- Purpose: to close the seam of a robot joint against flour dust and splashes, and to press a slit plastic ring against the flange that turns under it.
- Datum: the ring's foot, facing the housing. The ring is 114 mm across here; its foot is 1 mm high and 116 mm across.
- The housing's end face, also 116 mm across, lies 3.5 mm from the foot. Ring and housing don't turn against each other.
- The ring's slit is 0.4 mm wide and must be held shut.
- It may stand out 1 mm beyond the 116 mm.
- A fitter puts it on over the finished joint, and takes it off for service, without tools that cut or glue.
- Gear grease may reach it from inside.
- 9,000 a year.

The band has two jobs, so it is undersize for one and oversize for the other. Its bore is 113.2 mm on a 114 mm ring; the stretch of 0.8 mm pulls the slit shut. Its width is 4.1 mm in a gap of 3.5 mm; the 0.6 mm of squeeze seals against the housing and pushes the ring onto the flange.

NBR bears the grease and stretches easily over the 116 mm flange, so the band can be parked beyond it while the joint is open. It is compression moulded as an endless ring, because a joint in a cut strip would leak and could open under the stretch.

The wall of 1.25 mm fills the 1 mm step. Rubber keeps its volume, so the squeeze from 4.1 to 3.5 mm thickens the wall to about 1.45 mm. It then stands about 0.45 mm proud, within the 1 mm allowed, where a fingertip can roll it off. The two outer edges have 0.3 mm radii.

CAD program (build123d, mm):

```python
"""Large sealing band."""

import math
from functools import cache
from build123d import *

GEAR_RATIO = 101
GEAR_EFFICIENCY, TORQUE_CONSTANT = 0.7, 0.105  # the gear's at its worst; N m per ampere of crest current, for both motors
EDGE = 0.3
RACE_PLAY = 0.02
SEAM = 6.5
RING_FOOT = 1
BAND_WALL = 1.25
BAND_STRETCH = 0.8
BAND_SQUEEZE = 0.6
SHIELD, SHIELD_SPIGOT, SHIELD_LIP, WAVE_GAP = 8, 2, 1.2, 0.6
PLATE_GAP = 15
PLATE = 3
PLATE_BOSS = 0.4
BOARD = 1.6
STAR = 1
STAR_LIFT = 2.5
LINING = 0.6
HUB = 4
HUB_GAP = 0.8
PIN_D = 4
PIN_GAP = 0.5
SEAL_RELIEF = 1


class Module:
    """Sizes of a joint module. Its origin is where the joint axis (Z, cap up, output down) meets the axis of the side port (X)."""

    def __init__(self, **sizes):
        self.__dict__.update(sizes)
        self.r = self.d / 2
        self.mouth = SEAM - self.out  # open end of the housing
        self.gear_top = self.gear_z + self.gear_length
        self.front_bearing = self.gear_top + 1.5
        self.bearing_top = self.front_bearing + self.bearing[2]
        self.race_seat = self.bearing[1] + RACE_PLAY
        self.tube_seat = self.tube_d - 0.6
        self.stator_z = self.gear_top + self.mid_wall + 1
        self.stack = (self.stator_z + self.winding, self.stator_z + self.stator_length - self.winding)
        self.shield_z = self.stator_z + self.stator_length + 1
        self.shield_seat = self.shield_z + SHIELD_SPIGOT
        self.shield_top = self.shield_z + SHIELD
        self.star_z = self.shield_top + STAR_LIFT
        self.wave_z = self.shield_top - SHIELD_LIP - WAVE_GAP
        self.rear_bearing = self.wave_z - self.bearing[2]
        self.motor_hub_z = self.star_z + STAR + LINING + self.spring_fitted
        self.plate_z = self.shield_top + PLATE_GAP
        self.output_hub_z = self.plate_z - HUB_GAP - HUB
        self.tube_bearing_z = self.plate_z + PLATE - self.tube_bearing[2]
        self.board_z = self.plate_z + PLATE + PLATE_BOSS
        self.board_top = self.board_z + BOARD
        self.pin_r = self.star_r + PIN_GAP + PIN_D / 2
        self.seal_z = self.gear_z - self.seal[1]
        self.relief_z = self.seal_z - SEAL_RELIEF
        self.peak_amps = self.peak / (GEAR_RATIO * GEAR_EFFICIENCY * TORQUE_CONSTANT)  # crest: 20.2 in a large motor, 3.8 in a small one
        self.rated_amps = self.peak_amps * self.rated / self.peak / math.sqrt(2)  # rms


LARGE = Module(
    name="Large", d=116, out=65, port=70, cut_height=35, blend=11,
    cap_top=62, cap_tilt=9, cap_top_d=112, cap_shift=1.5, cap_crown=13,
    cap_pads=((180, 22, 35, 0.4),),  # label pad on the deep side: angle, width, height, relief
    post_r=48.5, posts={45: 20, 135: 10, 225: 10, 315: 20},  # cap screws: angle and length of the post
    screw=4, coupling_d=100, coupling_angles=(30, 60, 90, 120, 150), coupling_length=12, rim=2, align_length=16,
    twist=12, pilot_d=90, flange=3, flange_web=9,
    gear_size=25, gear_d=110, ring_d=85, spline_d=62, race_d=88, gear_z=-57, gear_length=34, ring_width=10, outer_width=19, brim=3,
    outer_screws=(12, 102, 30), inner_screws=(16, 77, 25),  # count, circle, length
    gear_bore=29, shaft_bore=24, tube_d=23, tube_bore=20, seal=(38, 4), seal_track=28, seal_nose=25.5, tube_press=0.06, hub_press=0.045,
    bearing=(35, 47, 7), bearing_name="6807", tube_bearing=(25, 32, 4), tube_bearing_name="6705", wave_newtons=80,
    mid_wall=5, rib_top=-9, stator_d=85, stator_bore=59, stator_length=26, winding=4.5, rotor_seat=38, shaft_collar=42,
    shield_d=105, shield_screw_r=49, shield_screws=(60, 120, 240, 300), port_end=5, wire_flat=46,
    spring_d=43, spring_bore=32.4, spring_strip=0.7, spring_free=1.6, spring_fitted=1, lining_d=37,  # 340 N on dry bronze, friction 0.15 to 0.25: the star slips at 170 to 280 N m at the joint
    star_r=32.5, star_seat=32, star_root=21.5, star_tip=3.2, star_flank=25,
    key_flats=29.8, hub_seat=29, ring=(42, 48), solenoid=(16, 16), brake_angle=75,
    board_d=105, lead_r=38, lead_angle=270, lead_slot=13, head_angles={"motor": 160, "output": 110}, notch_r=42, plate_pins=((46, 180), (40, 20)),
    grommet_d=13, grommet_lip=14.6, grommet_x=45.5,
    sockets={"J1": (14, -24, 0, 13.5, 14), "J2": (31, -20, 0, 13.5, 14), "J3": (-24, -16, 180, 15.5, 14), "J9": (27, 20, 180, 11.5, 6)}, nano_fits=("J9",),  # x, y, angle and window for the legs
    rated=108, peak=150, motor="48 V 450 W, 1.43 N m rated, 3.6 N m peak",  # rated: the gear's limit for mean torque; the peak asks 2.1 N m of the motor
    grams={"flexspline": 150, "bearing outer ring": 440, "bearing inner ring": 390, "ring gear": 190, "wave generator": 190, "stator": 350, "rotor": 190, "solenoid": 18, "race": 15, "tube race": 3.5, "ring": 8},
)


def section(rows):
    """Half section of a round piece from rows (diameter, z, edge); a positive edge is a chamfer and a negative one a radius."""
    with BuildSketch() as half:
        Polygon(*[(row[0] / 2, row[1]) for row in rows], align=None)
        for d, z, edge in (row for row in rows if len(row) == 3):
            corner = half.vertices().sort_by_distance((d / 2, z, 0))[0]
            chamfer(corner, edge) if edge > 0 else fillet(corner, -edge)
    return Plane.XZ * half.sketch


def turned(rows):
    with BuildPart() as piece:
        revolve(section(rows), Axis.Z)
    return piece.part


def band_width(m):
    return SEAM - m.rim - RING_FOOT + BAND_SQUEEZE


@cache
def make_band(m):
    """Stretched on, it shuts the slide ring; squeezed between housing and ring, it presses the ring on the flange. Drawn as moulded."""
    bore = m.d - 2 - BAND_STRETCH
    d = bore + 2 * BAND_WALL
    return turned([(bore, 0), (d, 0, -EDGE), (d, band_width(m), -EDGE), (bore, band_width(m))])


result = make_band(LARGE)
```
